- Sits on the end of a steel lever and carries a loop of wire rope that is later dissolved by an electric current in seawater. No current may pass from wire to lever.
- The lever ends in a tang, 8 x 8 mm and up to 17 mm long, with a 2.5 mm cross hole. Datum: the thimble's inner end. The cross hole lies at 3.5 mm, the loop's plane at 9.5 mm.
- Rope: 1.1 or 1.6 mm over its nylon coat.
- The loop pulls with up to 620 N. Once parted, it must slip round and off with less than 13 N.
- Used once a dive, to 11,000 m; 20 a year.

The part must insulate, bear the rope and let it slide, which acetal does. It is turned from 20 mm rod at its finished diameter and parted off at 14 mm.

The groove is 3 mm wide with a round bottom, so both ropes lie in it loosely, and 2 mm deep, enough to keep a slack loop in place. Its root is 16 mm across, an easy bend for such thin rope. The thicker rope presses on it with 620 / (16 x 1.6) = 24 MPa.

A square bore of 8.4 mm fits the tang with 0.4 mm of play and keeps the thimble from turning. Between its corners and the groove's root 2 mm of plastic is left, and 3.8 mm at the flats where the load passes. The square is broached after turning. The cross hole, 2.5 mm for a spring pin, is drilled in a jig clear of the groove, so the pin never touches the wire.

CAD program (build123d, mm):

```python
"""Thimble."""

from build123d import *

LEVER_T = 8
THIMBLE_D = 20
THIMBLE_L = 14
THIMBLE_SQUARE = LEVER_T + 0.4
THIMBLE_PIN_AT = 3.5
THIMBLE_ROOT = 16
THIMBLE_GROOVE_W = 3
THIMBLE_GROOVE_AT = 9.5
ROLL_PIN_D = 2.5
UP = (Align.CENTER, Align.CENTER, Align.MIN)
Z = Vector(0, 0, 1)


def at(origin, z=Z, x=None):
    return Location(Plane(origin=origin, z_dir=z, x_dir=x))


def jig_hole(point, along, d, depth, **more):
    """One hole of a drilling jig. With "tap", the thread is drawn at its major diameter down to "tap_depth"."""
    return {"at": list(point), "along": list(along), "d": d, "depth": depth, **more}


def drilled(holes):
    """What the drills and taps of a jig take away."""
    cuts = []
    for hole in holes:
        r, depth = hole["d"] / 2, hole["depth"]
        point = 0 if hole.get("angle") == 180 else 0.6 * r
        mouth = [(hole["tap"] / 2, 0), (hole["tap"] / 2, hole["tap_depth"]), (r, hole["tap_depth"])] if "tap" in hole else [(r, 0)]
        outline = [(0, -1), (mouth[0][0], -1), *mouth[1:], (r, depth), (0, depth + point)]
        section = Face(Wire.make_polygon([(u, 0, v) for u, v in outline]))
        cuts.append(at(hole["at"], hole["along"]) * Solid.revolve(section, 360, Axis.Z))
    return cuts


THIMBLE_HOLES = [jig_hole((0, -THIMBLE_D / 2, THIMBLE_PIN_AT), (0, 1, 0), ROLL_PIN_D, THIMBLE_D + 1)]

with BuildPart() as thimble:
    with BuildSketch(Plane.XZ):
        Rectangle(THIMBLE_D / 2, THIMBLE_L, align=Align.MIN)
        SlotCenterPoint((THIMBLE_D, THIMBLE_GROOVE_AT), ((THIMBLE_ROOT + THIMBLE_GROOVE_W) / 2, THIMBLE_GROOVE_AT), THIMBLE_GROOVE_W, mode=Mode.SUBTRACT)
    revolve(axis=Axis.Z)
    Box(THIMBLE_SQUARE, THIMBLE_SQUARE, THIMBLE_L, align=UP, mode=Mode.SUBTRACT)
    add(drilled(THIMBLE_HOLES), mode=Mode.SUBTRACT)

result = thimble.part
```
